Housing for the main brush roller of a robot vacuum. It floats with the floor and leads dirt and air to the bin. x is to the rear of its hinge axis, z above it, y to the right of the robot's centre, in mm.

- Hinge: two open saddles in the chassis at y ±58.2, 4.5 long, slots 4.3 wide. Screwed caps close them at z 2.2 once the pins are in. Travel 2.5° down, where a chassis ledge 66 behind the hinge stops it at y -66 and 72, and 6° up.
- Roller: 38 across, axis at x 35.5, z 4, from y -68.5 to 81.
- A gear drive closes the left end. Its bearing boss is 23 across; two screws come down at y -71.8, z 23, 18.6 either side of the roller's axis. Peak torque 0.15 N m.
- The right bearing has a neck 9.9 wide and goes in from below with the roller.
- A guard snaps on from below, against z -8.
- The bin's inlet, 59 wide and z 12 to 31, starts at x 66.5. Its soft lip must seal at any float.

The deck is a 1.8 mm ABS shell round the roller, with an inner radius of 19.8 mm, which leaves 0.8 mm for the bristles to sweep past. It is open below, so one core forms the inside, and a single slide from the rear forms the throat.

Sealing a part that swings decides the rear. The throat, 56 × 10 mm, opens in a face with a radius of 62 mm about the hinge. However the deck tilts, that face stays at the same distance from the bin's lip.

Hinge pins of 4 mm are moulded onto two arms and drop into the saddles. Two tabs at the rear meet the chassis ledge at 2.5° down.

Both end walls have notches open downward, for the drive's boss and for the right bearing, so the roller goes in from below. The drive hangs on two screw bosses 37.2 mm apart, which take 0.15 / 0.0372 = 4 N each. Four ledges outside the shell hold the guard's snaps.

The part in CadQuery (millimetres):

```python
"""Roller deck, drawn in the robot's frame: z is up from the floor, and the hinge axis lies at x -50.5, z 15."""

import math
import cadquery as cq

LEFT, RIGHT = -1, 1
SIDES = (LEFT, RIGHT)

WALL = 1.8
DRAFT, DEEP_DRAFT, SEAT_DRAFT = 1.0, 0.6, 0.5
SCREW = dict(boss=5.2, pilot=2.05)  # thread-forming 2.6
LEAD_IN = 0.3
ROLLER_X = -15
ROLLER_R = 19
DECK_IN_R, DECK_BOTTOM, DECK_PARTING, DECK_Y0, DECK_Y1 = 19.8, 7, 15, -76.4, 85
HINGE_X = -50.5
HINGE_Y = 58.2
HINGE_D = 4
HINGE_ARM_W = 3.4
DECK_RESTS, REST_X, GUARD_HOOKS = (-66, 72), 15.5, (-44, 44)
THROAT_X, THROAT_Y, THROAT_Z0, THROAT_Z1 = -7, 28, 30, 40
FACE_R, FACE_Y, FACE_TOP = 62, 32.3, 50.1  # the throat opens in a face that is curved about the hinge
ROLLER_LUG_X, ROLLER_LUG_Y, ROLLER_LUG_Z = 18.6, -71.8, 38

DECK_MID_Y = (DECK_Y0 + DECK_Y1) / 2


def arch(r, flare, y0, y1):
    """An arch over the roller's axis, its legs flaring down to the floor."""
    return (
        cq.Workplane("XZ", origin=(ROLLER_X, y1, 0))
        .moveTo(-r - flare, 0)
        .lineTo(r + flare, 0)
        .lineTo(r, ROLLER_R)
        .threePointArc((0, ROLLER_R + r), (-r, ROLLER_R))
        .close()
        .extrude(y1 - y0)
    )


def deck_form(inset, z0, z1):
    ends = (
        cq.Workplane("XY", origin=(ROLLER_X, DECK_MID_Y, z0))
        .rect(90, DECK_Y1 - DECK_Y0 - 2 * inset)
        .extrude(z1 - z0, taper=DEEP_DRAFT)
    )
    return arch(DECK_IN_R + WALL - inset, 0.25, -100, 100).intersect(ends)


def spun(profile, at):
    """A profile (radius, height) revolved about an upright axis."""
    return (
        cq.Workplane("XZ", origin=(*at, 0))
        .polyline(profile)
        .close()
        .revolve(360, (0, 0, 0), (0, 1, 0))
    )


def make_roller_deck():
    outer = DECK_IN_R + WALL
    face_x = HINGE_X + FACE_R

    deck = deck_form(0, DECK_PARTING, 50)
    skirt = (
        cq.Workplane(cq.Plane(origin=(ROLLER_X, DECK_MID_Y, DECK_PARTING), xDir=(1, 0, 0), normal=(0, 0, -1)))
        .rect(2 * outer, DECK_Y1 - DECK_Y0)
        .extrude(DECK_PARTING - DECK_BOTTOM, taper=DEEP_DRAFT)
    )
    deck = deck.union(skirt)

    # The throat's face, curved about the hinge
    about_hinge = cq.Workplane("XZ", origin=(HINGE_X, 0, DECK_PARTING)).circle(FACE_R).extrude(100, both=True)
    for x, z in ((THROAT_X - 2.3, THROAT_Z1 + 2), (-1.4, FACE_TOP)):
        block = (
            cq.Workplane("XY", origin=((x + 20) / 2, 0, DECK_PARTING))
            .rect(20 - x, 2 * FACE_Y)
            .extrude(z - DECK_PARTING, taper=DEEP_DRAFT)
        )
        deck = deck.union(block.intersect(about_hinge))
    x0, x1 = ROLLER_X + outer + 0.3, face_x - 2.3
    pocket = (
        cq.Workplane("XY", origin=((x0 + x1) / 2, 0, DECK_PARTING))
        .rect(x1 - x0, 2 * (FACE_Y - 2.3))
        .extrude(THROAT_Z0 - 2 - DECK_PARTING, taper=DRAFT)
    )
    deck = deck.cut(pocket)

    # Screw bosses, with a lead-in at the mouth of each bore
    top, end = ROLLER_LUG_Z, 31
    boss_r, pilot_r = SCREW["boss"] / 2, SCREW["pilot"] / 2
    root_r = boss_r + (top - ROLLER_R) * math.tan(math.radians(DEEP_DRAFT))
    end_r = pilot_r - (top - end) * math.tan(math.radians(SEAT_DRAFT))
    for side in SIDES:
        at = (ROLLER_X + side * ROLLER_LUG_X, ROLLER_LUG_Y)
        post = spun([(0, ROLLER_R), (root_r, ROLLER_R), (boss_r, top), (0, top)], at)
        bore = spun([(0, top), (pilot_r + LEAD_IN, top), (pilot_r, top - LEAD_IN), (end_r, end), (0, end)], at)
        deck = deck.union(post).cut(bore)

    throat = (
        cq.Workplane(cq.Plane(origin=(face_x, 0, (THROAT_Z0 + THROAT_Z1) / 2), xDir=(0, 1, 0), normal=(-1, 0, 0)))
        .placeSketch(cq.Sketch().rect(2 * THROAT_Y, THROAT_Z1 - THROAT_Z0).vertices().fillet(3))
        .extrude(face_x - THROAT_X, taper=DEEP_DRAFT)
    )
    deck = deck.cut(deck_form(WALL, 0, 50)).cut(throat)

    # Open downward: for the drive's bearing boss, and for the right bearing's neck
    deck = deck.cut(arch(11.7, 0.2, DECK_Y0 - 4, DECK_Y0 + 4))
    deck = deck.cut(arch(5.1, 0.2, DECK_Y1 - 4, DECK_Y1 + 4))

    # Hinge arms, rests and the guard's ledges
    arm_end = ROLLER_X - outer - 1.2
    for side in SIDES:
        y = side * (HINGE_Y - 2.6)
        arm = (
            cq.Workplane("XZ", origin=((HINGE_X + arm_end) / 2, y, DECK_PARTING))
            .slot2D(arm_end - HINGE_X + 4.4, 4.4)
            .extrude(side * HINGE_ARM_W)
        )
        pin = cq.Workplane("XZ", origin=(HINGE_X, y, DECK_PARTING)).circle(HINGE_D / 2).extrude(-side * 5.4)
        deck = deck.union(arm).union(pin)
    rest_x0 = ROLLER_X + outer - 0.5
    rests = (
        cq.Workplane("XY", origin=(0, 0, DECK_PARTING))
        .pushPoints([((rest_x0 + REST_X) / 2, y) for y in DECK_RESTS])
        .rect(REST_X - rest_x0, 6)
        .extrude(2.4)
    )
    ledges = (
        cq.Workplane("XY", origin=(0, 0, DECK_PARTING))
        .pushPoints([(ROLLER_X + side * (outer + 0.85), y) for y in GUARD_HOOKS for side in SIDES])
        .rect(2.7, 12)
        .extrude(2)
    )
    return deck.union(rests).union(ledges)


result = make_roller_deck()
```
